Patients stand against this cover while the X-ray beam passes through it to the detector behind. Datum: field centre, front face of a back plate; +x points down, +z to the patient.

- Back plate: 586.4 x 654.4 mm (x by y), corner radius 32. The cover closes round its edge.
- Tray unit inside: x ±263.5, up to 87.7 mm high over its screw heads. Its tray, 524 wide, slides out through the -y side. So does the anti-scatter grid over the tray, 460 wide, its top 83.5 mm up.
- Four posts, 14 mm across, at (±272, ±230), are bonded inside the face. No screws may show in front.
- A switching bumper, 70 x 560 mm, is stuck on the +x side.
- The 430 mm square field must be marked for positioning, yet nothing may show in the image.
- Leaned on, and wiped with disinfectant. 120 a year.

A tub of about 600 x 660 mm would need a very large injection mould, far too dear for 120 a year. Vacuum forming needs one simple raised tool. ABS forms well, takes glue and is thin to X-rays.

- **Walls:** 3 mm, leaning 3° so the tub comes off its tool. Corners of 36 mm and a 12 mm front edge keep the sheet from thinning there, and suit a patient's shoulder.
- **Depth 108.5:** the skirt laps 4.8 mm over the plate's edge, and the board inside the face, with nobody leaning on it, is 0.5 mm clear of the tray unit's screw heads. The board takes 12 mm of the depth and its glue 0.5 mm.
- **Opening:** 530 mm wide, routed in the side after forming, 3 mm wider than the tray at each end.
- **Marks:** ticks 0.5 mm deep are engraved 8 mm outside the field. The face within it is plain, because a groove there would show in the image.
- **Leaning:** a push of only 50 N at the middle would bend the 3 mm face alone by more than the 4.7 mm that is free over the grid, so a patient would press on the grid. A 12 mm board, 560 x 620 mm with 25 mm corners, is therefore bonded inside the face. It has 1.2 mm carbon-fibre skins on rigid foam, and is a piece of its own, not in the model below.
- **Board under load:** of 500 N at the middle, each two opposite posts, 712 mm apart, carry half. A strip of board 300 mm wide has I = 300 x 1.2 x 10.8² / 2 = 21,000 mm⁴. With skins of 40,000 N/mm² it bends 250 x 712³ / (48 x 40,000 x 21,000) = 2.2 mm, and shear in a foam of 20 N/mm² adds 250 x 712 / (4 x 20 x 300 x 12) = 0.6 mm. That is 2.8 mm of the 4.7, so the grid stays free.
- **Glue:** only outside the field, because ridges and bubbles in it would show in the image. It is elastic, because ABS grows some 0.4 mm more than the board when it is 10 °C warmer.
- **Posts:** they are bonded to the board, so that a push goes through them to the back plate. Their designer is asked to keep them 88.2 mm long.

CAD program (build123d, mm):

```python
"""Detector shell."""

import math
from functools import cache
from itertools import product as grid
from build123d import *

CHANNEL = 4.76
WALL = 3
PAN_HALF = 262
LID_Z = 84
FIELD = 430
FORM_DRAFT = 3
SHELL_HALF, SHELL_D, SHELL_R, SHELL_EDGE_R = (297, 331), 108.5, 36, 12  # deep enough for a 12 mm board, glued inside the face with 0.5
SHELL_FACE = SHELL_D - CHANNEL
OPENING, OPENING_R = (PAN_HALF + 3, LID_Z + 1, 15), 6.35  # for the tray: half its width, its height and depth
MARK_AT, MARK_L, MARK_W, MARK_DEEP = FIELD / 2 + 10, 36, 3.175, 0.5  # outside the beam, which would image a groove
SIDES = (-1, 1)
CUT = Mode.SUBTRACT


def level(z):
    return Plane.XY.offset(z)


def upright(y):
    """Sketch plane (x, z); it extrudes toward -y."""
    return Plane.XZ.offset(-y)


def corners(a, b):
    return list(grid((-a, a), (-b, b)))


def blend(before, corner, after, radius):
    """Start, middle and end of the arc that rounds a corner."""
    a, b = (before - corner).normalized(), (after - corner).normalized()
    half = math.radians(a.get_angle(b)) / 2
    reach = radius / math.tan(half)
    return corner + a * reach, corner + (a + b).normalized() * radius * (1 / math.sin(half) - 1), corner + b * reach


def trace(points, closed):
    """Lines and arcs through corners (u, v) or (u, v, radius)."""
    at, stops = [Vector(*p[:2]) for p in points], []
    for k, p in enumerate(points):
        stops.append(blend(at[k - 1], at[k], at[(k + 1) % len(at)], p[2]) if p[2:] and p[2] else (at[k],))
    if all(len(stop) == 1 for stop in stops):
        return Wire.make_polygon(at, close=closed)
    with BuildLine() as line:
        for k, stop in enumerate(stops):
            if len(stop) > 1:
                ThreePointArc(*stop)
            after = stops[(k + 1) % len(stops)][0]
            if (closed or k + 1 < len(stops)) and (after - stop[-1]).length > 1e-4:
                Line(stop[-1], after)
    return line.wire()


def outline(*points):
    """A face inside corners (u, v) or (u, v, radius)."""
    area = sum(a[0] * b[1] - b[0] * a[1] for a, b in zip(points, points[1:] + points[:1]))
    return Face(trace(points if area > 0 else points[::-1], True))


def span(u0, u1, v0, v1, radius=0):
    return outline((u0, v0, radius), (u1, v0, radius), (u1, v1, radius), (u0, v1, radius))


def tub(half, low, high, corner, edge, inset):
    """A shell formed over a raised tool, open at z = low; with an inset, its hollow."""
    with BuildPart() as form:
        for z in (low, high - inset):
            less = inset + (z - low) * math.tan(math.radians(FORM_DRAFT))
            with BuildSketch(level(z)):
                RectangleRounded(2 * (half[0] - less), 2 * (half[1] - less), corner - less)
        loft(ruled=True)
        fillet(form.edges().group_by(Axis.Z)[-1], edge - inset)
    return form.part


def shell_form(inset):
    return tub(SHELL_HALF, -CHANNEL, SHELL_FACE, SHELL_R, SHELL_EDGE_R, inset)


def field_marks():
    """Centre lines of the ticks that the patient is lined up by: the field's corners and its horizontal axis. The face that the beam passes is plain."""
    angles = [[(x - math.copysign(MARK_L, x), y), (x, y), (x, y - math.copysign(MARK_L, y))] for x, y in corners(MARK_AT, MARK_AT)]
    return angles + [[(0, side * MARK_AT), (0, side * (MARK_AT + MARK_L))] for side in SIDES]


@cache
def make_detector_shell():
    with BuildPart() as shell:
        add(shell_form(0))
        add(shell_form(WALL), mode=CUT)
        with BuildSketch(upright(OPENING[2] - SHELL_HALF[1])):
            add(span(-OPENING[0], OPENING[0], -CHANNEL - 10, OPENING[1], OPENING_R))
        extrude(amount=OPENING[2] + 1, mode=CUT)
        with BuildSketch(level(SHELL_FACE)):
            for mark in field_marks():
                for a, b in zip(mark, mark[1:]):
                    SlotCenterPoint(((a[0] + b[0]) / 2, (a[1] + b[1]) / 2), b, MARK_W)
        extrude(amount=-MARK_DEEP, mode=CUT)
    return shell.part


result = make_detector_shell()
```
